- Ballast for a counterbalanced truck. It works by its lever behind the load axle, at y = 1,315.
- Datum: x from the centre line, y forward from the rear, z from the floor.
- Two lie on each side, mirrored, filling z = 525 to 845. Each stack rests on lower blocks spanning x 252 to 488 and y 172 to 583.
- Two M20 tie rods pass through at (x, y) 320, 250 and 320, 520.
- A motor 180 across stands at x 0, y 325 and turns with the steering.
- Bulkhead at y = 595; side covers' inner faces at x = 497, and at 492 higher up.
- The hood's inside is at x = 416 where y = 120, and at x = 438 from y = 172 to the hood's edge at y = 216. Its back is at y = 60.
- Load: own weight and floor shocks.
- 800 a year.

Weight counts most far behind the load axle, and the free space there is behind the motor. So the block follows the lower stack and adds an arm, from y = 120 to 225, that reaches in to x = 20. The arm clears the turning motor by 14. It adds about 41 kg at 1,150 behind the axle, 47 kg m per block.

The outer rear edge steps in to 425 and then 400 to stay inside the hood, and widens to 488 once past the hood's edge.

Flame-cut S235 slab, 160 thick, fills the height in two layers with no pattern or mould. Each block weighs about 157 kg. Its centre of mass lies over the lower stack, so it sits safely before the rods go in.

The two holes are plain, 22 across, so a block turned over serves the other side.

CAD program (build123d, mm):

```python
"""Upper block, drawn for the +x side. x and y are the truck's; z = 0 is the block's underside."""

from build123d import *

BLOCK_T = 160
BLOCK_X = (252, 488)
BLOCK_Y = (172, 583)
ARM_X = (20, 400)
ARM_Y = (120, 225)
TIE_RODS = [(320, 250), (320, 520)]
CLEAR = {3: 3.4, 4: 4.5, 5: 5.5, 6: 6.6, 8: 9, 10: 11, 12: 13.5, 16: 17.5, 20: 22}
UP, DOWN, BASE = (0, 0, 1), (0, 0, -1), (Align.CENTER, Align.CENTER, Align.MIN)


def at(point, up=UP, across=None):
    """A place whose z axis points along up."""
    return Plane(origin=tuple(point), x_dir=across, z_dir=up).location


def level(points, z):
    return [(*p, z) for p in points]


def outline(points):
    """A polygon; a third number rounds that corner."""
    with BuildSketch() as sketch:
        Polygon(*[p[:2] for p in points], align=None)
        for p in points:
            if len(p) > 2:
                fillet(sketch.vertices().sort_by_distance((*p[:2], 0))[0], p[2])
    return sketch.sketch


def boss(points, d, height, along=UP, mode=Mode.ADD):
    with Locations(*[at(p, along) for p in points]):
        Cylinder(d / 2, height, align=BASE, mode=mode)


def drill(points, d, depth, along=DOWN):
    boss(points, d, depth, along, Mode.SUBTRACT)


rear = [(BLOCK_X[0], ARM_Y[1], 30), (ARM_X[0], ARM_Y[1], 10), (ARM_X[0], ARM_Y[0], 10), (ARM_X[1], ARM_Y[0], 10)]

(x0, x1), (y0, y1) = BLOCK_X, BLOCK_Y
with BuildPart() as part:
    extrude(outline([*rear, (425, y0, 10), (425, y0 + 42, 10), (x1, y0 + 82, 10), (x1, y1, 10), (x0, y1, 10)]), BLOCK_T)
    drill(level(TIE_RODS, BLOCK_T), CLEAR[20], BLOCK_T)

result = part.part
```
